- End stop for the carriage that pulls tape round a drive's drum. It must fix the carriage's place and keep it flat on the deck.
- Datum: the centre of the carriage's nose when it has arrived, on the deck's top. x points right, y rearward.
- The nose comes in along a line 56.5 degrees from x toward y. It has a 45 degree cone, 3.2 mm in radius at 0.6 mm up and 2.2 mm at 1.6 mm up. Above that is a round boss of 2.3 mm radius.
- A spring pushes it in with about 0.75 N.
- Deck: an M2 thread at (-5.7, 10.4) and a 2.1 mm hole at (-9.2, 2.4).
- The carriage's tape roller ends at (-3.4, -4.8). Loose leads hang near (-17, 6) and must be kept away from it, up to 12 mm high.
- 50,000 a year, 5 to 45 °C.

One small moulding in PBT-GF30 does both jobs, because glass-filled PBT keeps its size and the stop sets where the tape runs.

A right-angled V meets the nose on two sides and centres it. The V's walls lean over at 45 degrees up to 1.4 mm, to match the cone. The spring's push therefore also presses the nose onto the deck, with no latch. Above that the V is upright and clears the boss by 0.1 mm.

The block is 3 mm high and the foot 2 mm. A 2 mm peg in the deck's hole and one M2 screw fix its place and its angle. The peg is only 0.9 mm long, so it does not come through the 1 mm deck.

A curved wall 2.6 mm thick rises to 13 mm between the roller and the leads.

CAD program (CadQuery, mm):

```python
"""Left stop. An overhanging V for the carriage's nose, beside a guard for its roller; z = 0 is the deck's top.
x and y are the whole drive's: the nose arrives at (-35.3, 132.6)."""

from math import atan2, cos, degrees, dist, radians, sin, tan
import cadquery as cq


def polar(r, angle, about=(0, 0)):
    return about[0] + r * cos(radians(angle)), about[1] + r * sin(radians(angle))


def heading(a, b):
    return degrees(atan2(b[1] - a[1], b[0] - a[0]))


DRAFT = 1
FOOT_T = 2
AXIS_X = -10
SLOT_R = 55.5
SWING = 66
PIN_AT = (-32.5, -46.5)
ARC = (AXIS_X + 21, 102)
NOSE_R, NOSE_H = 3.8, 1.4  # a 45 degree cone, which its stop wedges down on the deck


def on_arc(r, angle):
    """A point about the centre of the curved slot in the deck along which the carriage runs."""
    return polar(r, 180 - angle, ARC)


STOP_SCREW, STOP_PEG, GUARD = (-41, 143), (-44.5, 135), (-36.2, 132)


def slot(a, b, width):
    return (
        cq.Workplane("XY")
        .pushPoints([((a[0] + b[0]) / 2, (a[1] + b[1]) / 2)])
        .slot2D(dist(a, b) + width, width, heading(a, b))
        .extrude(FOOT_T)
    )


def arc_slot(centre, r, start, turn, width, z, height, draft=0):
    """A round-ended wall along an arc, standing on z and narrowing upward."""
    low = width / 2
    high = low - height * tan(radians(draft))
    wall = (
        cq.Workplane("XZ")
        .polyline([(r - low, 0), (r + low, 0), (r + high, height), (r - high, height)])
        .close()
        .revolve(turn, (0, 0), (0, 1))
    )
    end = (
        cq.Workplane("XZ", origin=(r, 0, 0))
        .polyline([(0, 0), (low, 0), (high, height), (0, height)])
        .close()
        .revolve(180, (0, 0), (0, 1))
    )
    return (
        wall.union(end.rotate((r, 0, 0), (r, 0, 1), 180))
        .union(end.rotate((0, 0, 0), (0, 0, 1), turn))
        .rotate((0, 0, 0), (0, 0, 1), start)
        .translate((*centre, z))
    )


nose = on_arc(SLOT_R, PIN_AT[0] + SWING)
turn = 90 - (PIN_AT[0] + SWING)
ahead = cq.Plane(origin=(*nose, 0), xDir=(*polar(1, turn), 0), normal=(0, 0, 1))
depth = NOSE_R * 2 ** 0.5 + 2
tip = polar(depth, turn, nose)

# The V's block, the foot and the guard
p = (
    cq.Workplane(ahead)
    .polyline([(0.8, 6.5), (depth, 3), (depth, -3), (0.8, -6.5)])
    .close()
    .extrude(3)
    .union(slot(tip, STOP_SCREW, 4.4))
    .union(slot(STOP_SCREW, STOP_PEG, 5))
    .union(arc_slot(GUARD, 9.2, 152, 32, 2.6, 0, FOOT_T))
    .union(cq.Workplane("XY").moveTo(*STOP_SCREW).circle(2.8).extrude(FOOT_T))
    .union(arc_slot(GUARD, 9.2, 152, 32, 2.6, FOOT_T, 11, DRAFT))
)

# The overhanging V
for half, height, taper in ((NOSE_R, NOSE_H, 45), (NOSE_R - NOSE_H, 3, 0)):
    p = p.cut(
        cq.Workplane(ahead)
        .transformed(rotate=(0, 0, 45))
        .rect(2 * half, 2 * half)
        .extrude(height, taper=taper)
    )

# The peg and the screw's hole
p = p.union(cq.Workplane("XY").moveTo(*STOP_PEG).circle(2 / 2).extrude(-0.9))
p = p.cut(cq.Workplane("XY").moveTo(*STOP_SCREW).circle(2.2 / 2).extrude(FOOT_T))

result = p
```
